This is the load-bearing post inside the right pillar of a robot with three trays and a head on its pillars. 3,000 a year.

Its inner face lies 210 from the centreline. Positions are (y behind the drive axle, height). It leans back 25 per 176 of height, passing (20, 314).

- Deck flange: dowels of 8 at (9.8 ± 24, 242), M6 at (9.8 ± 11, 242).
- Foot: M6 at (16.3 ± 20, 288).
- Tray brackets: M6 screws from inside at (45, 490), (70, 666), (95, 842), each ± 22.
- Inner cover: M4 at (35, 420) and (112, 960).
- Head beam: M5 at (140 ± 9, 1085), 4 mm pin between.

Covers leave 35 behind the leaning line and 20 outward; their top slopes from (2, 1058) to (201, 1135). A harness on 12.5 mm tie mounts runs up the front edge. Sideways, the head can load this post with 95 N.

Everything fixes to one flat leaning face, so a straight channel suits it: 6061-T6 extrusion, 68 wide and 16 deep, sawn, then drilled, tapped and reamed in one jig. Its rear edge stands 34 behind the leaning line, which leaves 1 to the covers for the tolerances of both. A section 70 wide would fill all the room there, with nothing for tolerance.

The 9 mm web gives the M6 tray screws nine turns of thread. The legs stiffen the thin direction, and the 16 mm front edge takes the tie mounts. Sideways, 95 N acts 797 above the foot's screws, where two holes weaken the web to about 717 mm³: 95 x 797/717 = 106 MPa, well within the alloy.

The two reamed holes at the deck flange alone set the lean; the screws at deck, foot and beam pass through clearance holes. The hole for the 4 mm pin at the top is 4.2.

The post is 872 long on its centreline. Sawn square, its front top corner would reach 1,096 and meet the cover, which is at 1,095 there. A 19 degree cut brings that corner down to 1,085.

The model, in CadQuery:

```python
"""Right upright, drawn without its lean. Origin: middle of the sawn foot on the inner face, which is (7.8, 228) on the robot. X points outward, Y to the rear, Z up along the post."""

from math import atan, cos, degrees, radians, sin, tan
import cadquery as cq

SIDES = (-1, 1)  # left and right, as one faces the screen
CLEAR = {3: 3.4, 4: 4.5, 5: 5.5, 6: 6.6, 8: 9}  # ISO 273 medium
TRAY_TOP, TRAY_PITCH, LEVELS = 340, 176, 4
TRAY_T = 4
PAD_T = 3
UPRIGHT_W = 68  # leaves 1 to the covers behind it
UPRIGHT_DEPTH = 16
UPRIGHT_WEB = 9
UPRIGHT_LEG = 5
UPRIGHT_Y, LEVEL_SHIFT = 20, 25  # its middle at the lowest tray, and how far it moves back with each level
UPRIGHT_FOOT, UPRIGHT_TOP, UPRIGHT_MITRE = 228, 1091, 19
FOOT_ROWS, FOOT_PITCH = (242, 288), 40
DOWEL_D = 8
DOWEL_PITCH = 48
DOWEL_SCREW_PITCH = 22
BRACKET_DROP = 19
BRACKET_PITCH = 44
BEAM_Y = 140
BEAM_Z = 1085
BEAM_PITCH = 18
BEAM_PIN_D = 4
INNER_SCREW_Z = (420, 960)
TRAY_Z = [TRAY_TOP - PAD_T - TRAY_T + k * TRAY_PITCH for k in range(LEVELS)]
LEVEL_Y = [UPRIGHT_Y + k * LEVEL_SHIFT for k in range(LEVELS)]
UPRIGHT_LEAN = degrees(atan(LEVEL_SHIFT / TRAY_PITCH))


def upright_y(z):
    return UPRIGHT_Y + (z - TRAY_Z[0] + BRACKET_DROP) * LEVEL_SHIFT / TRAY_PITCH


UPRIGHT_SCREWS = [(upright_y(z) + v * pitch / 2, z) for z, pitch in zip(FOOT_ROWS, (DOWEL_SCREW_PITCH, FOOT_PITCH)) for v in SIDES]
UPRIGHT_DOWELS = [(upright_y(FOOT_ROWS[0]) + v * DOWEL_PITCH / 2, FOOT_ROWS[0]) for v in SIDES]  # both in the deck's flange, which alone sets the pillar's lean
BRACKET_SCREWS = [(y + v * BRACKET_PITCH / 2, z - BRACKET_DROP) for y, z in zip(LEVEL_Y[1:], TRAY_Z[1:]) for v in SIDES]
BEAM_SCREWS = [(BEAM_Y + v * BEAM_PITCH / 2, BEAM_Z) for v in SIDES]
UPRIGHT_L = round((UPRIGHT_TOP - UPRIGHT_FOOT) / cos(radians(UPRIGHT_LEAN)))


def on_web(spots):
    """Places (y, z) on the robot, as (y, z) on the post without its lean."""
    lean = radians(UPRIGHT_LEAN)
    moved = [(y - upright_y(UPRIGHT_FOOT), z - UPRIGHT_FOOT) for y, z in spots]
    return [(y * cos(lean) - z * sin(lean), y * sin(lean) + z * cos(lean)) for y, z in moved]


def make_right_upright():
    half = [(0, UPRIGHT_W / 2), (UPRIGHT_DEPTH, UPRIGHT_W / 2), (UPRIGHT_DEPTH, UPRIGHT_W / 2 - UPRIGHT_LEG), (UPRIGHT_WEB, UPRIGHT_W / 2 - UPRIGHT_LEG)]
    upright = (
        cq.Workplane("XY")
        .polyline(half + [(x, -y) for x, y in half[::-1]])
        .close()
        .extrude(UPRIGHT_L + 20)
        .edges("|Z and (not <X)")
        .fillet(1)
        .edges("|Z and <X")
        .fillet(0.5)
    )

    # mitred top, rising to the rear
    rise = UPRIGHT_W * tan(radians(UPRIGHT_MITRE))
    waste = (
        cq.Workplane("YZ")
        .polyline([(-UPRIGHT_W, UPRIGHT_L - rise), (UPRIGHT_W, UPRIGHT_L + rise), (UPRIGHT_W, UPRIGHT_L + 50), (-UPRIGHT_W, UPRIGHT_L + 50)])
        .close()
        .extrude(UPRIGHT_DEPTH)
    )
    upright = upright.cut(waste)

    for d, spots in ((CLEAR[6], UPRIGHT_SCREWS), (CLEAR[5], BEAM_SCREWS), (BEAM_PIN_D + 0.2, [(BEAM_Y, BEAM_Z)]), (6, BRACKET_SCREWS),
                     (4, [(upright_y(z), z) for z in INNER_SCREW_Z]), (DOWEL_D, UPRIGHT_DOWELS)):
        upright = upright.cut(cq.Workplane("YZ").pushPoints(on_web(spots)).circle(d / 2).extrude(UPRIGHT_WEB))
    return upright


result = make_right_upright()
```
